- **Job:** the top cover over the front of a round floor-cleaning robot; the first surface a buyer sees.
- **Datum:** the robot's centre, y rearward. Heights are from the flat shell plate that carries the panel, which has a radius of 144 mm.
- **Rear:** a lid's straight edge at y = −43.8, its top at 2.5.
- **Hinge:** the lid's two pins, 4.4 mm across and 22 mm long, lie along x at (±105.6, −52), in slots of the shell plate that are open at the top. They lie 0.3 mm under the panel, and only the panel keeps them in.
- **Turret:** a raised ring of 43.2 mm radius about (0, −44).
- **Keys:** a round-ended button, 18 x 40 mm with its length along y, at (0, −113.5).
- **Shell:** four pits 6.6 mm across and 9 mm deep at (±76, −108) and (±109, −83). Each has a 3.2 mm hole in its 2 mm floor, reached from below.
- **Front:** a bumper lip slides back 3.5 mm over the shell's edge, its top 0.5 mm below the panel. Its inner edge rests at y = −151.5 and must stay hidden. The bumper's upright part comes no nearer than y = −154.9.
- **Load:** a hand pressing down; the hinge pins pulling up, if someone lifts the 2.9 kg robot by its lid. Indoor use.
- 100,000 a year.

The panel must look clean, hide a moving lip and show no fasteners. It is injection-moulded ABS, 2.5 mm thick, with its show face in a polished cavity.

- **Outline:** a radius of 152 mm covers the lip's edge at rest and leaves about 3 mm to the bumper at full travel. The top edge has a 0.4 mm chamfer.
- **Cut-outs:** the rear edge stands 0.4 mm from the lid, the turret cut-out 0.3 mm from its ring, and the button hole 0.4 mm from the button all round. Between turret and button only 5.6 mm of panel remains, but the shell plate lies under it.
- **Fixing:** four bosses, 6 mm across at the tip and 9 mm long, stand in the shell's pits, which also locate the panel. Their 2.3 mm holes take 2.9 x 9.5 mm thread-forming screws from below, which enter them by 7.5 mm. The holes are 9.4 mm deep and end 2.1 mm under the show face, so no screw of this length breaks through.
- **Hinge:** the panel shuts the lid's pins in, 31 mm behind the outer bosses. With the robot hanging from its lid, each pin pulls with 14 N. Over 40 mm of width that bends the panel with about 11 MPa, roughly a quarter of what ABS bears.

The model, in CadQuery:

```python
"""Deck panel. z is counted from the floor; the shell plate, from which the brief counts heights, lies at z = 74.5."""

import math
import cadquery as cq

SKIN = 2.5
RIB_DRAFT = 0.6
PILOT = 2.3
BOSS = 6.0
SIDES = (-1, 1)
DECK = 77
PLATE = DECK - SKIN
DECK_R = 152
SEAM = -44
RECESS_R = 43.5
DECK_SCREWS, DECK_SEAT = [(76, -108), (109, -83)], 65.5
BUTTON_Y = -113.5
BUTTON_W = 18
BUTTON_L = 40


def pairs(places):
    """Each place on the left and on the right."""
    return [(side * x, y) for side in SIDES for x, y, *_ in places]


def turned(profile, at=((0, 0),)):
    """A profile of (radius, z) revolved about an upright axis at each place."""
    solid = cq.Workplane("XZ").polyline(profile).close().revolve(360, (0, 0, 0), (0, 1, 0)).val()
    return cq.Workplane("XY").pushPoints(at).eachpoint(lambda place: solid.moved(place))


def pilots(places, top, bottom, d=PILOT, taper=RIB_DRAFT):
    """Cored holes from top to bottom, each with a lead-in; d holds 3 below the mouth."""
    way, slope = math.copysign(1, bottom - top), math.tan(math.radians(taper))
    return turned(
        [
            (0, top),
            (d / 2 + 0.4, top),
            (d / 2 + 2.5 * slope, top + way * 0.5),
            (d / 2 - (abs(bottom - top) - 3) * slope, bottom),
            (0, bottom),
        ],
        places,
    )


def bosses(places, z0, z1, d=BOSS, taper=RIB_DRAFT):
    """Round bosses of diameter d at z0, widening by the draft towards z1."""
    root = d / 2 + (z1 - z0) * math.tan(math.radians(taper))
    return turned([(0, z0), (d / 2, z0), (root, z1), (0, z1)], places)


part = (
    cq.Workplane("XY", origin=(0, 0, PLATE))
    .circle(DECK_R)
    .extrude(SKIN)
    .faces(">Z")
    .edges()
    .chamfer(0.4)
    .moveTo(0, SEAM - 0.2)
    .rect(320, 160 - (SEAM - 0.2), centered=(True, False))
    .cutBlind(SKIN)
    .moveTo(0, SEAM)
    .circle(RECESS_R)
    .cutBlind(SKIN)
    .moveTo(0, BUTTON_Y)
    .slot2D(BUTTON_L + 0.8, BUTTON_W + 0.8, 90)
    .cutBlind(SKIN)
)
part = part.union(bosses(pairs(DECK_SCREWS), DECK_SEAT, PLATE))
part = part.cut(pilots(pairs(DECK_SCREWS), DECK_SEAT, PLATE + 0.4))

result = part
```
